In a machine that pulls caps off blood tubes, a lever swings the working arm to and fro once a second, from 16 degrees back to 4.5 forward. All distances are from its pivot, along one line. At the pivot it carries a flanged bronze bush with a 10 mm press seat, 5.8 mm long. At 45 a cam follower with a 5 mm stud is nutted on. At 75 a 5 mm grooved pin takes a return spring of up to 24 N. At 99 the arm hangs on a 6 mm shoulder screw with an M5 thread. The arm asks up to 80 N there, the spring's share included, which makes 176 N at the follower. The lever works inside a greased housing, and 300 are needed a year.

All four joints lie on one line and the part is flat, so it is laser cut from 4.76 mm mild steel plate. The holes that matter are drilled and reamed afterwards in a jig, since a laser edge is too rough for a press fit.

The outline is two rounds joined by tangents: 9 mm radius at the pivot and 6.5 at the top. That leaves 4 mm of steel around both the 10 mm bush seat and the M5 thread. The follower and spring-pin holes are reamed to 5.01 mm.

Bending is greatest at the follower hole: 80 x 54 = 4,320 N mm. The section there, 15.7 mm wide less the hole, sees about 23 MPa. The plate gives the M5 thread about six turns, and a nut behind locks it.

Zinc plating protects the steel where the grease wears off.

CAD program (CadQuery, mm):

```python
"""Pull lever. About its pivot."""

from math import acos, atan2, cos, degrees, radians, sin
import cadquery as cq


def polar(r, angle):
    return cq.Vector(r * cos(radians(angle)), r * sin(radians(angle)))


ARM_Z = 169
PLATE = 4.76
LEVER_Z = 70
LEVER_W = 18
STUD_HOLE = 5.01
SPRING_Z = 145
CAM_Z = 115


def link(a, ra, b, rb):
    """Two rounds joined by their tangents."""
    way = degrees(atan2((b - a).y, (b - a).x))
    spread = degrees(acos((ra - rb) / (b - a).Length))
    start = a + polar(ra, way + spread)
    return (
        cq.Workplane("XY")
        .moveTo(start.x, start.y)
        .threePointArc(a + polar(ra, way + 180), a + polar(ra, way - spread))
        .lineTo(*(b + polar(rb, way - spread)).toTuple()[:2])
        .threePointArc(b + polar(rb, way), b + polar(rb, way + spread))
        .close()
    )


result = link(cq.Vector(0, 0), LEVER_W / 2, cq.Vector(0, ARM_Z - LEVER_Z), 6.5).extrude(PLATE)
for z, d in ((LEVER_Z, 10), (CAM_Z, STUD_HOLE), (SPRING_Z, STUD_HOLE), (ARM_Z, 5)):
    result = result.faces(">Z").workplane(origin=(0, z - LEVER_Z, 0)).hole(d)
```
